Fixed tooling stands in the middle of a turning dial, and this part carries it. Zero is the top of a fixed iron column, 100 outside and 50 inside, with four M8 threads and two 10 mm dowels on a 74 circle.

The part's top is at 37 and takes six M8, 16 deep, on 110 and two 8 mm dowels, 15 deep. It rises through a 150 hole in the tooling plate. The dial's top is at 16. A hardened washer, 100.2 x 135, bears up against the part at 8 and holds the dial down. A seal lip runs on a 135 diameter between 9 and 16.

Grease comes out of the column 37 from the axis, midway between a screw and a dowel, and must reach the washer's outer edge. Cables pass down the middle. Loads are 18 kN down or 10 kN sideways. Make 600 a year.

The part is a stepped ring, turned from 42CrMo4. The land under the seal's lip is hardened and ground, because the lip would wear a groove in soft steel.

The hub is 100 across and reaches down to the column; a shoulder at 8 backs the washer. The head is 148 across, 1 mm clear of the plate's hole all round, and its underside stays 1 mm above the dial. A 55 bore, wider than the column's 50, doesn't narrow the way of the cables.

Four M8 screws sit in counterbores 9 deep, so their heads lie below the tooling's seat. The dowel holes are 10.03, which lets the flange slide on and off the column's pins.

Grease rises through a 4 mm hole in the hub and runs outward in a groove 1.2 deep across the shoulder, behind the washer, to its rim.

The model, in build123d:

```python
"""Centre flange. Its top lies on z = 0. The column's dowels guide it before its hub enters the preload washer. The mouth of its grease groove is stoned, as the seal's lip passes it."""

import functools
import math
from build123d import *

DIAL_TOP = 190
DIAL_WELL_Z = 175.5
CENTRE_D, CENTRE_TOP, CENTRE_BORE, CENTRE_GAP = 148, 211, 55, 1
CENTRE_HOLES_D, CENTRE_THREAD, CENTRE_THREAD_DEPTH = 110, 8, 16  # an eye bolt DIN 580 M8, shank 13, seats on its collar
CENTRE_SCREWS_D, CENTRE_SINK = 74, 9
CENTRE_LAND_D = 135  # the inner seal's land
DOWEL_D = 10
PIN_D = 8
CENTRE_PIN_L = 32
CENTRE_PIN_OUT = 17
CAGE_T = 4
PRELOAD_GAP = 2.5
COLUMN_D = 100
COLUMN_TOP = 174
ROOT_R = 0.6  # a turned inside corner
SINK_R = 0.762
DOWEL_SLIP_D = DOWEL_D + 0.03  # F7, in the piece that lifts off its dowels
LEAD_IN = 0.8
GREASE_WAY_D = 4
GREASE_ANGLE = 22.5
GREASE_GROOVE_D, GREASE_GROOVE_DEPTH = 3.175, 1.2  # across the flange's shoulder, behind the preload washer
PITCH = {4: 0.7, 5: 0.8, 6: 1, 8: 1.25, 10: 1.5}
M8_CLEAR = 9
M8_SINK_D = 15
HOLE_EDGE = 0.3
DOWN = (Align.CENTER, Align.CENTER, Align.MAX)
FLIP = Rot(180, 0, 0)


def polar(radius, angle, centre=(0, 0)):
    return centre[0] + radius * math.cos(math.radians(angle)), centre[1] + radius * math.sin(math.radians(angle))


def outline(*points, plane=Plane.XZ):
    """A closed profile; on XZ it is (radius, height), to be revolved. A third number rounds that corner."""
    with BuildSketch(plane) as profile:
        with BuildLine():
            Polyline(*[point[:2] for point in points], close=True)
        make_face()
        for u, v, radius in (point for point in points if len(point) == 3):
            fillet(profile.vertices().sort_by_distance((u, v, 0))[0], radius)
    return profile.sketch


@functools.cache
def drilled(d, depth):
    """A blind hole down from z = 0, with its chamfer and the drill's point."""
    with BuildPart() as hole:
        revolve(outline((0, 0), (d / 2 + HOLE_EDGE, 0), (d / 2, -HOLE_EDGE), (d / 2, -depth), (0, -depth - 0.3 * d)), Axis.Z)
    return hole.part


@functools.cache
def tapped(d, depth, fine=None):
    """A blind thread down from z = 0, coarse or of that fine pitch; the core hole goes three pitches further."""
    pitch = fine or PITCH[d]
    core, end = (d - pitch) / 2, depth + 3 * pitch
    with BuildPart() as hole:
        revolve(outline((0, 0), (d / 2, 0), (d / 2, -depth), (core, -depth), (core, -end), (0, -end - 0.6 * core)), Axis.Z)
    return hole.part


def passage(d, length):
    """A drilled way down from z = 0, which runs its radius past the one that it meets after that length."""
    with BuildPart() as hole:
        revolve(outline((0, 0), (d / 2, 0), (d / 2, -length - d / 2), (0, -length - 0.8 * d)), Axis.Z)
    return hole.part


def round_sink(d, depth):
    """A counterbore down from z = 0 in a piece that is hardened."""
    with BuildPart() as sink:
        Cylinder(d / 2, depth, align=DOWN)
        fillet(sink.edges().group_by(Axis.Z)[0], SINK_R)
    return sink.part


GREASE_AT = polar(CENTRE_SCREWS_D / 2, GREASE_ANGLE)


@functools.cache
def seat(d, depth, edge=LEAD_IN):
    """A bore down from z = 0, with its lead-in."""
    with BuildPart() as bore:
        revolve(outline((0, 0), (d / 2 + edge, 0), (d / 2, -edge), (d / 2, -depth), (0, -depth)), Axis.Z)
    return bore.part


CENTRE_SCREWS = [polar(CENTRE_SCREWS_D / 2, 45 + 90 * k) for k in range(4)]
CENTRE_DOWELS = [polar(CENTRE_SCREWS_D / 2, 180 * k) for k in range(2)]


def hole_edge(d):
    """The chamfer at a hole's mouth on z = 0."""
    return seat(d, 2 * HOLE_EDGE, HOLE_EDGE)


CENTRE_THREADS = [polar(CENTRE_HOLES_D / 2, 60 * k) for k in range(6)]
CENTRE_PINS = [polar(CENTRE_HOLES_D / 2, 90 + 180 * k) for k in range(2)]
CENTRE_PIN_DEPTH = CENTRE_PIN_L - CENTRE_PIN_OUT + 1


def below(top, *points):
    return [(d / 2, z - top, *radius) for d, z, *radius in points]


CENTRE_UNDER, CENTRE_SHOULDER_Z, CENTRE_BORE_EDGE = DIAL_TOP + CENTRE_GAP, DIAL_WELL_Z + CAGE_T + PRELOAD_GAP, 0.7
CENTRE_RIM_LINE = below(CENTRE_TOP, (CENTRE_D - 4, CENTRE_TOP), (CENTRE_D, CENTRE_TOP - 2), (CENTRE_D, CENTRE_UNDER + 0.5))
CENTRE_HUB_LINE = below(CENTRE_TOP, (COLUMN_D - 2, COLUMN_TOP), (COLUMN_D, COLUMN_TOP + 1.5), (COLUMN_D, CENTRE_SHOULDER_Z, ROOT_R), (CENTRE_LAND_D - 1.4, CENTRE_SHOULDER_Z),
                        (CENTRE_LAND_D, CENTRE_SHOULDER_Z + 1.5), (CENTRE_LAND_D, CENTRE_UNDER, ROOT_R), (CENTRE_D - 1, CENTRE_UNDER))
CENTRE_BORE_LINE = below(CENTRE_TOP, (CENTRE_BORE + 2 * CENTRE_BORE_EDGE, CENTRE_TOP), (CENTRE_BORE, CENTRE_TOP - CENTRE_BORE_EDGE), (CENTRE_BORE, COLUMN_TOP))
GREASE_GROOVE_Z, GREASE_GROOVE_L = CENTRE_SHOULDER_Z + GREASE_GROOVE_DEPTH - GREASE_GROOVE_D / 2, (CENTRE_LAND_D - CENTRE_SCREWS_D) / 2


def radial(radius, angle, z):
    return Rot(0, 0, angle) * Pos(radius, 0, z) * Rot(0, 90, 0)


with BuildPart() as flange:
    revolve(outline(*CENTRE_RIM_LINE, *CENTRE_HUB_LINE[::-1], *CENTRE_BORE_LINE[::-1]), Axis.Z)
    with Locations(*CENTRE_SCREWS):
        Hole(M8_CLEAR / 2)
        add(round_sink(M8_SINK_D, CENTRE_SINK), mode=Mode.SUBTRACT)
        add(hole_edge(M8_SINK_D), mode=Mode.SUBTRACT)
    with Locations(*CENTRE_DOWELS):
        CounterSinkHole(DOWEL_SLIP_D / 2, DOWEL_D / 2 + CENTRE_BORE_EDGE, counter_sink_angle=90)
    with Locations(*CENTRE_THREADS):
        add(tapped(CENTRE_THREAD, CENTRE_THREAD_DEPTH), mode=Mode.SUBTRACT)
        add(hole_edge(CENTRE_THREAD), mode=Mode.SUBTRACT)
    with Locations(*CENTRE_PINS):
        add(drilled(PIN_D, CENTRE_PIN_DEPTH), mode=Mode.SUBTRACT)
    # grease rises in the hub, and leaves along the shoulder, under the seal's lip
    with Locations(Pos(*GREASE_AT, COLUMN_TOP - CENTRE_TOP) * FLIP):
        add(passage(GREASE_WAY_D, GREASE_GROOVE_Z - COLUMN_TOP), mode=Mode.SUBTRACT)
    with Locations(radial(CENTRE_LAND_D / 2, GREASE_ANGLE, GREASE_GROOVE_Z - CENTRE_TOP)):
        add(passage(GREASE_GROOVE_D, GREASE_GROOVE_L), mode=Mode.SUBTRACT)

result = flange.part
```
